This block joins a microscope's foot to its column and holds the infrared source. Datum: optical axis at x = y = 0, z from the table.

The foot's top is at z 64, with M6 screws coming up at x ±40, y 142 and 226. On it, against each side of the block, stands a key 12 mm wide and 26 high, held to the block by an M3 screw at y 136, z 83. The column, 80 mm round with a flat at y 148, stands at y 176 on z 135; it has M6 threads 14 deep at (±27, 170) and (±21, 196), and takes 5 mm dowels at (±32, 184). In front a tube hangs on the block: opening 83.4 wide, z 57.3 to 128.7, from y 107.5 to its end at y 128, with M3 side screws at y 118, z 87.

The beam runs along y at z 100, through a 37 mm iris in front, a 25 mm lens with its rear face at y 211 and rim 2.8 thick, and a lamp with a 30 mm nose, 20 long. The column carries 11 kg, centred 130 mm ahead of its axis. 150 a year.

Structure and optics share one piece, so the beam's three seats are bored on one line in it. It is milled from 6061 aluminium, 104 x 112 x 71 mm, with a spigot 20 mm long in front.

The spigot is 83.2 mm wide, 0.1 mm clear of the tube on each side, and carries it by M3 screws from the sides. The iris sits in a 37.1 mm recess, lens and lamp go in from the rear, and a 23 mm bore joins them. An M4 set screw from above holds the lamp.

The column's screws come from below, sunk 43 mm. That leaves 28 mm of grip, so an M6 x 40 gets 12 mm of thread. The nearer counterbores end 15.5 mm from the middle, the light bore at 11.5, so 4 mm of wall remains.

The column would tip about its flat, 28 mm ahead of its axis, so the overhang gives 108 N x 102 mm = 11 N m. With the rear screws 48 mm behind the flat, that is 115 N on each, little for M6.

CAD program (build123d, mm):

```python
"""Base block."""

import math
from build123d import *

PITCH = {2: 0.4, 2.5: 0.45, 3: 0.5, 4: 0.7, 5: 0.8, 6: 1.0, 8: 1.25}
CLEARANCE = {2: 2.4, 2.5: 2.9, 3: 3.4, 4: 4.5, 5: 5.5, 6: 6.6, 8: 9.0}
COUNTERBORE = {3: 6.0, 4: 7.5, 5: 9.5, 6: 11.0, 8: 14.0}
CARBIDE_POINT = 140
PRESS = 0.02
UP = (0, 0, 1)
DOWN = (0, 0, -1)
FRONT = (0, -1, 0)
BACK = (0, 1, 0)
FOOT_PLATE_TOP = 64
BLOCK_W, BLOCK_Y, BLOCK_TOP, BLOCK_SPIGOT = 104, (128, 240), 135, 20
BLOCK_BOLTS = [(x, y) for x in (-40, 40) for y in (142, 226)]
KEY_Y = 136
COLUMN_Y = 176
COLUMN_BOLTS, COLUMN_DOWELS = [(-27, -6), (27, -6), (-21, 20), (21, 20)], [(-32, 8), (32, 8)]
HOUSING_W = 92
HOUSING_Z = (53, 133)
HOUSING_SCREWS = ((-36, 85), (118, 87))
REGISTER_WALL, REGISTER_R = 4.3, 4.5  # the tube's end is milled out to take the spigot
SPIGOT_INSET = REGISTER_WALL + 0.1
BEAM_Z = 100
IRIS_D = 37
IRIS_SEAT = 3


def facing(at, way):
    return Plane(origin=at, z_dir=way).location


def level(spots, z):
    return [(x, y, z) for x, y in spots]


def span(size):
    return size if isinstance(size, tuple) else (-size, size)


def block(x, y, z, r=0, mode=Mode.ADD, frame=Location()):
    """A box between limits (one number: to each side of 0), its upright edges rounded by r."""
    (x0, x1), (y0, y1), (z0, z1) = (sorted(span(s)) for s in (x, y, z))
    with BuildSketch(Plane(frame).offset(z0)) as outline:
        with Locations(((x0 + x1) / 2, (y0 + y1) / 2)):
            RectangleRounded(x1 - x0, y1 - y0, r) if r else Rectangle(x1 - x0, y1 - y0)
    extrude(outline.sketch, amount=z1 - z0, mode=mode)


def pocket(x, y, z, r=0, frame=Location()):
    block(x, y, z, r, Mode.SUBTRACT, frame)


def prism(axis, points, limits, r=0, mode=Mode.ADD):
    """An outline drawn across an axis (X: y, z; Y: x, z; Z: x, y) and extruded between limits along it."""
    low, high = span(limits)
    plane = {"X": Plane.YZ.offset(low), "Y": Plane.XZ.offset(-high), "Z": Plane.XY.offset(low)}[axis]
    with BuildSketch(plane) as outline:
        Polygon(*points, align=None)
        if r:
            fillet(outline.vertices(), r)
    extrude(outline.sketch, amount=high - low, dir=plane.z_dir, mode=mode)


def mirrored(half):
    """A whole outline from its right half."""
    return half + [(-a, b) for a, b in reversed(half)]


def rod(at, way, d, length, mode=Mode.ADD):
    with Locations(facing(at, way)):
        Cylinder(d / 2, length, align=(Align.CENTER, Align.CENTER, Align.MIN), mode=mode)


def bore(at, way, d, length):
    rod(at, way, d, length, Mode.SUBTRACT)


def section(points):
    """Half a section about Z from (r, z); a third number bends the way to that point into an arc of that radius."""
    with BuildSketch(Plane.XZ) as half:
        with BuildLine():
            for a, b in zip(points, points[1:] + points[:1]):
                RadiusArc(a[:2], b[:2], b[2]) if len(b) > 2 else Line(a[:2], b[:2])
        make_face()
    return half.sketch


def hole(p, kind, spots, way, d, depth, through, core, run_on, sink=None, mouth=0, pitch=0, flat=False, point=CARBIDE_POINT):
    """Holes from the face that looks along way. The piece keeps a table of them, and its shape before the first."""
    if not hasattr(p, "holes"):
        p.holes, p.blank = [], p.part
    p.holes += [dict(kind=kind, at=tuple(s), way=tuple(way), d=d, depth=depth, through=through, core=core, run_on=run_on, sink=sink, mouth=mouth, pitch=pitch, flat=flat) for s in spots]
    if sink:
        wall = [(0, sink[2]), (sink[0] / 2, sink[2]), (sink[0] / 2, -sink[1]), (d / 2, -sink[1])]
    else:
        wall = [(0, 0), (mouth / 2, 0), (d / 2, (d - mouth) / 2)] if mouth else [(0, 0), (d / 2, 0)]
    tip = 0 if flat else core / 2 / math.tan(math.radians(point / 2))
    floor = [(core / 2, -depth), (core / 2, -depth - run_on)] if run_on and not through else []
    cutter = Solid.revolve(section(wall + [(d / 2, -depth)] + floor + [(0, -depth if through else -depth - run_on - tip)]).face(), 360, Axis.Z)
    with Locations(*(facing(s, way) for s in spots)):
        add(cutter, mode=Mode.SUBTRACT)


def drilled(p, spots, way, d, depth, through=False, **bottom):
    hole(p, "drill", spots, way, d, depth, through, d, 0, **bottom)


def tapped(p, spots, way, d, depth, through=False, pitch=None):
    pitch = pitch or PITCH[d]
    hole(p, "tap", spots, way, d, depth, through, round((d - pitch) * 20) / 20, 2 * pitch, pitch=pitch)


def reamed(p, spots, way, d, depth, through=False):
    hole(p, "ream", spots, way, d, depth, through, math.ceil((d - 0.185) * 20) / 20, 0.7, mouth=d + 0.6)


def screw_holes(p, spots, way, size, depth, sunk=0, countersunk=False, above=0, sink_d=None):
    """Clearance holes, counterbored to the depth sunk (and through what stands above the spot) or countersunk for ISO 10642."""
    sink = (sink_d or COUNTERBORE[size], sunk, above) if sunk else None
    hole(p, "drill", spots, way, CLEARANCE[size], depth, True, CLEARANCE[size], 0, sink, 2.24 * size if countersunk else 0)


def finished(p):
    part = p.part
    part.holes, part.blank, part.profile = getattr(p, "holes", []), getattr(p, "blank", part), getattr(p, "profile", None)
    return part


COLUMN_BOLT_GRIP, LED_D, LED_NOSE, KEY_SCREW_Z = 28, 30, 20, 79
COLLECTOR_D = 25
COLLECTOR_EDGE = 2.8
COLLECTOR_Y = 211
BLOCK_SEAM_Y, SEAM_W = 181, 0.6
LED_SET_Y = BLOCK_Y[1] - 10

front, high = BLOCK_Y[0] - BLOCK_SPIGOT, BLOCK_TOP - FOOT_PLATE_TOP
inside, lens_seat = HOUSING_W / 2 - SPIGOT_INSET, COLLECTOR_Y - COLLECTOR_EDGE
with BuildPart() as p:
    block(BLOCK_W / 2, BLOCK_Y, (FOOT_PLATE_TOP, BLOCK_TOP))
    prism("Y", mirrored([(inside, FOOT_PLATE_TOP + 2), (inside, HOUSING_Z[1] - SPIGOT_INSET)]), (front, BLOCK_Y[0]), REGISTER_R + 0.5)  # carries the tube
    bore((0, front, BEAM_Z), BACK, IRIS_D + 0.1, IRIS_SEAT)
    bore((0, BLOCK_Y[1], BEAM_Z), FRONT, LED_D + 0.1, LED_NOSE)
    bore((0, lens_seat, BEAM_Z), BACK, COLLECTOR_D + 0.1, BLOCK_Y[1] - lens_seat)
    drilled(p, [(0, front + IRIS_SEAT, BEAM_Z)], FRONT, COLLECTOR_D - 2, lens_seat - front - IRIS_SEAT, through=True)
    screw_holes(p, [(x, COLUMN_Y + y, FOOT_PLATE_TOP) for x, y in COLUMN_BOLTS], DOWN, 6, high, sunk=high - COLUMN_BOLT_GRIP)
    tapped(p, level(BLOCK_BOLTS, FOOT_PLATE_TOP), DOWN, 6, 14.5)
    reamed(p, [(x, COLUMN_Y + y, BLOCK_TOP) for x, y in COLUMN_DOWELS], UP, 5 - PRESS, 8)
    tapped(p, [(0, LED_SET_Y, BLOCK_TOP)], UP, 4, BLOCK_TOP - BEAM_Z - LED_D / 2 + 0.3, through=True)
    for s in (-1, 1):
        tapped(p, [(s * inside, *HOUSING_SCREWS[1])], (s, 0, 0), 3, 6.5)
        tapped(p, [(s * BLOCK_W / 2, KEY_Y, KEY_SCREW_Z + 4)], (s, 0, 0), 3, 6.5)
        pocket((s * (BLOCK_W / 2 - SEAM_W), s * BLOCK_W / 2), (BLOCK_SEAM_Y, BLOCK_SEAM_Y + SEAM_W), (FOOT_PLATE_TOP, BLOCK_TOP))

result = finished(p)
```
